- Seat for the lidar of a robotic mower. It holds the sensor tilted and draws heat from it.
- Datum: midpoint of four plastic screw bosses, at their tops; nose −y, z up, mm.
- Bosses: (±46,±18), for 2.9 mm screws; the lid's surface lies 3 below them.
- Lidar: 0.25 kg, 5 W, flange 60×60 with four M3 screws at ±25 square. Its seat plane passes 15.5 over the datum and slopes 18°, low edge forward.
- A lead with its plug comes up through a 14 mm grommet at (0,19).
- Shock from bumps: 5 N.
- Damp air under a cover; 100,000 a year.

Five watts must leave through the seat, so plastic is out. I cast the bracket in A380 as a hollow box, 70 × 66 mm at its foot, cut off at 18° to give the seat. The side walls are about 2.3 mm and the seat 4.5 mm thick, which gives the M3 holes nine turns of thread. A load of 5 N settles nothing here; the walls are there to spread heat and to fill in the mould.

Everything cast draws upright with 3° of draft, including the four ears, 2.5 mm thick, and the 14 mm hole that lets the lead's plug through. The lidar's threads stand square to the sloping seat and can't draw that way, so those four holes are drilled and tapped afterwards.

The model, in FreeCAD:

```python
"""Lidar bracket, drawn in the mower's coordinates: the brief's datum lies at (0, -354, 168)."""

from math import radians, tan
import FreeCAD as App
import Part
from FreeCAD import Vector

THIN = 2.5
SIDES = (1, -1)  # left, right
LIDAR_Y = -364
LIDAR_Z = 216
LIDAR_TILT = 18
LIDAR_DEPTH, LIDAR_HOLES = 34, 25
BRACKET_X, BRACKET_Z = 46, 168
LID_NOSE_Z = 165
GROMMETS, GROMMET_D = [(x, y, LID_NOSE_Z) for x, y in ((0, -335), (72, -378), (-72, -378))], 14


def both(places):
    """Places on the left side, then their mirror images."""
    return [(side * x, *rest) for side in SIDES for x, *rest in places]


def lean(height, draft):
    return abs(height) * tan(radians(draft))


def post(at, d, tip, root, draft):
    """An upright round of diameter d at the height tip, which widens by its draft toward the height root."""
    return Part.makeCone(d / 2, d / 2 + lean(root - tip, draft), abs(root - tip),
                         Vector(at[0], at[1], tip), Vector(0, 0, root - tip))


def hole(at, d, start, end):
    return Part.makeCylinder(d / 2, abs(end - start), Vector(at[0], at[1], start), Vector(0, 0, end - start))


def outline(at, w, l, r, z):
    """A rounded rectangle, w by l, at the height z."""
    u, v = w / 2 - r, l / 2 - r
    arcs = [Part.makeCircle(r, Vector(at[0] + x, at[1] + y, z), Vector(0, 0, 1), 90 * i, 90 * i + 90)
            for i, (x, y) in enumerate([(u, v), (-u, v), (-u, -v), (u, -v)])]
    edges = []
    for i, arc in enumerate(arcs):
        following = arcs[(i + 1) % 4]
        edges += [arc, Part.makeLine(arc.valueAt(arc.LastParameter), following.valueAt(following.FirstParameter))]
    return Part.Wire(edges)


def pad(at, w, l, r, root, tip, draft):
    """An upright rounded block, w by l at the height root, which narrows by its draft toward the height tip."""
    inset = lean(tip - root, draft)
    return Part.makeLoft([outline(at, w, l, r, root),
                          outline(at, w - 2 * inset, l - 2 * inset, r - inset, tip)], True, True)


def room(x, y, z):
    """The box between two values of each of x, y and z."""
    return Part.makeBox(abs(x[1] - x[0]), abs(y[1] - y[0]), abs(z[1] - z[0]), Vector(min(x), min(y), min(z)))


LIDAR = App.Placement(Vector(0, LIDAR_Y, LIDAR_Z), App.Rotation(Vector(1, 0, 0), LIDAR_TILT)).toMatrix()
BRACKET_SCREWS = both([(BRACKET_X, LIDAR_Y - 8), (BRACKET_X, LIDAR_Y + 28)])


def cast_bracket():
    """The lidar's die-cast seat, which also spreads its heat."""
    foot, centre = BRACKET_Z, (0, LIDAR_Y + 10)
    seat = pad(centre, 70, 66, 6, foot, foot + 35, 3)
    seat = seat.cut(room((-60, 60), (-60, 60), (-LIDAR_DEPTH, 20)).transformed(LIDAR))
    feet = [pad((x - 5 * x / abs(x), y), 21, 11, 4, foot, foot + THIN, 3) for x, y in BRACKET_SCREWS]
    bracket = seat.multiFuse(feet).removeSplitter()
    bracket = bracket.cut(bracket_hollow())
    for at in BRACKET_SCREWS:
        bracket = bracket.cut(post(at, 3.3, foot + 4, foot - 1, 3))
    return bracket.cut(post(GROMMETS[0], GROMMET_D, foot + 30, foot, 3))


def make_bracket():
    bracket = cast_bracket()
    for x in SIDES:
        for y in SIDES:
            screw = hole((x * LIDAR_HOLES, y * LIDAR_HOLES), 3, -LIDAR_DEPTH - 7, -LIDAR_DEPTH + 1)
            bracket = bracket.cut(screw.transformed(LIDAR))
    return bracket.removeSplitter()


def bracket_hollow(depth=4.5):
    hollow = pad((0, LIDAR_Y + 10), 70 - depth, 66 - depth, 4, LID_NOSE_Z + 2, LID_NOSE_Z + 38, 3)
    return hollow.cut(room((-60, 60), (-60, 60), (-LIDAR_DEPTH - depth, 20)).transformed(LIDAR))


result = make_bracket()
Part.show(result)
```
